Behind each of three windows in a round column stands one germicidal tube, and your part throws its light outward. Measure r from the column's axis and h from the lower end plate.

The end plates are 477 mm apart. The lower has an M3 thread at r 32.5, reached from above. The upper is lowered on last and brings a fixed 5 mm pin at r 32.5. The column's inner radius is 87.5 mm and each window is 70 mm wide.

The tube is 26 mm across with its axis at r 69. Its two holders, 18 mm wide, seat at r 42 with M3 threads at h 14.3 and 462.7; a lead in a 6 mm grommet passes 14 mm from each, toward mid-height. Neighbouring reflectors are tied together with M3 screws at h 142 and 369.

Expect ultraviolet light, peroxide, and about 30 N when a tube is pressed in. 900 a year.

Bare aluminium reflects ultraviolet light and does not age in it, so the reflector is 0.8 mm 5052, laser cut, bent and polished.

Its section is a trough. The floor, 34 mm wide at r 42, seats the holders. The flanks open at 27 degrees to 71 mm at r 78.5, just behind the window's edges, and their tips at r 86.2 stay inside the column. They pass the tube with 14 mm, and each has two 3.4 mm holes for the ties, which stiffen the thin sheet.

At each end a tab 20 mm wide turns inward. The lower has a 3.4 mm screw hole. The upper has a plain 5.2 mm hole, because nobody can reach a screw there once the top plate is on: the plate's pin simply drops in. The flanks stop 2 mm short of both plates.

The model, in CadQuery:

```python
"""Neck reflector."""

from math import hypot
import cadquery as cq

SIDES = (-1, 1)
CLEAR = {3: 3.4, 4: 4.5, 5: 5.5, 6: 6.6}
mirror_t = 0.8
end_plate_t = 6
neck_z = 1070
neck_plate_z = 1553
neck_mirror_r = 42
neck_tab_r = 32.5
neck_flank = [(17, -neck_mirror_r), (35.5, -78.5)]
tie_z, tie_screw_at = (1218, 1445), 24
tube_length = 437.4
holder_t = 10
holder_play = 0.5
lamp_lead_at = 14

holder_screw_z = tube_length / 2 + holder_play + holder_t / 2
height = neck_plate_z - neck_z - end_plate_t

# The flank's direction from root to tip, and the normal to its back
(root_x, root_y), (tip_x, tip_y) = neck_flank
flank_length = hypot(tip_x - root_x, tip_y - root_y)
way_x, way_y = (tip_x - root_x) / flank_length, (tip_y - root_y) / flank_length
normal_x, normal_y = -way_y, way_x

# Mirror with two bent flanks
front = neck_flank
back = [
    (tip_x + normal_x * mirror_t, tip_y + normal_y * mirror_t),
    (root_x + normal_x * mirror_t / (1 + way_x), root_y + mirror_t),
]
half = front + back
mirror = (
    cq.Workplane("XY", origin=(0, 0, 2))
    .polyline([(-x, y) for x, y in front[::-1]] + half + [(-x, y) for x, y in back[::-1]])
    .close()
    .extrude(height - 4)
)
mirror = mirror.edges("|Z and >>Y[-2]").fillet(mirror_t)
mirror = mirror.edges("|Z and >Y").fillet(2 * mirror_t)

# Middle strip with a tab bent back at each end
tab_length = neck_mirror_r - 27
tabs = (
    cq.Workplane("XY", origin=(0, -neck_mirror_r, 0))
    .box(20, tab_length, height, centered=(True, False, False))
    .edges("|X and <Y")
    .fillet(2 * mirror_t)
)
gap = (
    cq.Workplane("XY", origin=(0, -neck_mirror_r + mirror_t, mirror_t))
    .box(20, tab_length, height - 2 * mirror_t, centered=(True, False, False))
    .edges("|X and <Y")
    .fillet(mirror_t)
)
reflector = mirror.union(tabs.cut(gap))

# Screw holes in the tabs
reflector = reflector.cut(
    cq.Workplane("XY", origin=(0, -neck_tab_r, 0)).circle(CLEAR[3] / 2).extrude(mirror_t)
)
reflector = reflector.cut(
    cq.Workplane("XY", origin=(0, -neck_tab_r, height)).circle(5.2 / 2).extrude(-mirror_t)
)

# Holder screws and lamp wires
for d, z in [(CLEAR[3], holder_screw_z), (6, holder_screw_z - lamp_lead_at)]:
    reflector = reflector.cut(
        cq.Workplane("XZ", origin=(0, -neck_mirror_r, height / 2))
        .pushPoints([(0, side * z) for side in SIDES])
        .circle(d / 2)
        .extrude(-mirror_t)
    )

# Tie screws through the flanks
for side in SIDES:
    flank = cq.Plane(
        origin=(side * (root_x + way_x * tie_screw_at), root_y + way_y * tie_screw_at, 0),
        xDir=(0, 0, 1),
        normal=(side * normal_x, normal_y, 0),
    )
    reflector = reflector.cut(
        cq.Workplane(flank)
        .pushPoints([(z - neck_z - end_plate_t, 0) for z in tie_z])
        .circle(CLEAR[3] / 2)
        .extrude(2, both=True)
    )

result = reflector
```
